The steel box that holds a cart's drivers and relays needs a removable lid that keeps out dust and splashes. One per cart, 60 a year.

Datum is the middle of the box's opening, 622 (x) × 370 (y) mm. A flat steel rim, 5 mm thick and 712 × 418 mm outside, surrounds it. The box walls lie within x = ±319 and y = ±195, and the rim may be tapped anywhere outside them.

A 3 mm rubber gasket, stuck to the lid, is to be pressed to 2.5 mm all round.

Keep clear of the box's hanging bolts, whose 13 mm heads lie at x = ±347.5, and of a frame beam at y = 215. There is ample height above. Nobody stands on the lid; a deck hatch covers it. An electrician opens it from above with hand tools.

Sealing needs pressure all round, so the lid is a flat 3 mm sheet held by 16 M5 screws at 132 to 134 mm. They stand at x = ±330 and y = ±201, outside the box's walls, so no screw hole opens into the box.

The lid measures 676 × 418 mm. That gives the gasket 27 mm of width at the ends and 24 along the sides, and each screw 8 mm to the edge. It clears the hanging bolts' heads by 3 mm and the beam by 6. Corners are rounded to 8 mm.

Mild steel S235 is enough with no load on top. It is laser-cut, needs no fold, and is painted.

A flat sheet bows between screws, and with a gasket of solid rubber this lid would miss the 2.5 mm all round. Even soft solid rubber, with a modulus of 2 MPa, takes 0.33 MPa to press by 0.5 mm, or 8 N per mm along a 24 mm gasket. A strip of the sheet as wide as that, held at screws 132 mm apart, bows by 0.56 mm, more than the whole squeeze.

So the gasket is to be 3 mm closed-cell EPDM sponge, which takes about 0.05 MPa and bows the strip by less than 0.1 mm. A steel distance ring round each screw, 2.5 mm thick and 10 mm outside, sets the squeeze. The rings are glued to the painted lid with epoxy, so that none drops into the live box when the lid is lifted. The gasket's designer is asked for the sponge, and for screw holes of 10.5 mm that pass the rings. The seal still has to be proved with a spray test.

The part in CadQuery (millimetres):

```python
"""Box lid. The middle of the box's opening lies at x = 0, y = -705 here, and the underside of the lid's sheet at z = 0."""

import cadquery as cq

BOX_Y = (-900, -510)
BOX_MIDDLE = sum(BOX_Y) / 2
LID_SIZE = (676, 418)
LID_T = 3
LID_EDGE = 8
DISTANCE_RING = (10, 2.5)  # outside diameter, and the thickness that the gasket is pressed to
LID_SCREWS = [((LID_SIZE[0] - 2 * LID_EDGE) * (i / 5 - 0.5), BOX_MIDDLE + (LID_SIZE[1] - 2 * LID_EDGE) * (j / 3 - 0.5)) for i in range(6) for j in range(4) if i in (0, 5) or j in (0, 3)]
CLEAR = {3: 3.4, 4: 4.5, 5: 5.5, 6: 6.6, 8: 9, 10: 11, 12: 13.5, 16: 17.5, 20: 22}

lid = (
    cq.Workplane("XY", origin=(0, BOX_MIDDLE, 0))
    .box(*LID_SIZE, LID_T, centered=(True, True, False))
    .edges("|Z")
    .fillet(LID_EDGE)
)
rings = cq.Workplane("XY").pushPoints(LID_SCREWS).circle(DISTANCE_RING[0] / 2).extrude(-DISTANCE_RING[1])
lid = lid.union(rings)  # steel rings, glued on after painting
lid = (
    lid.copyWorkplane(cq.Workplane("XY", origin=(0, 0, LID_T)))
    .pushPoints(LID_SCREWS)
    .hole(CLEAR[5])
)

result = lid
```
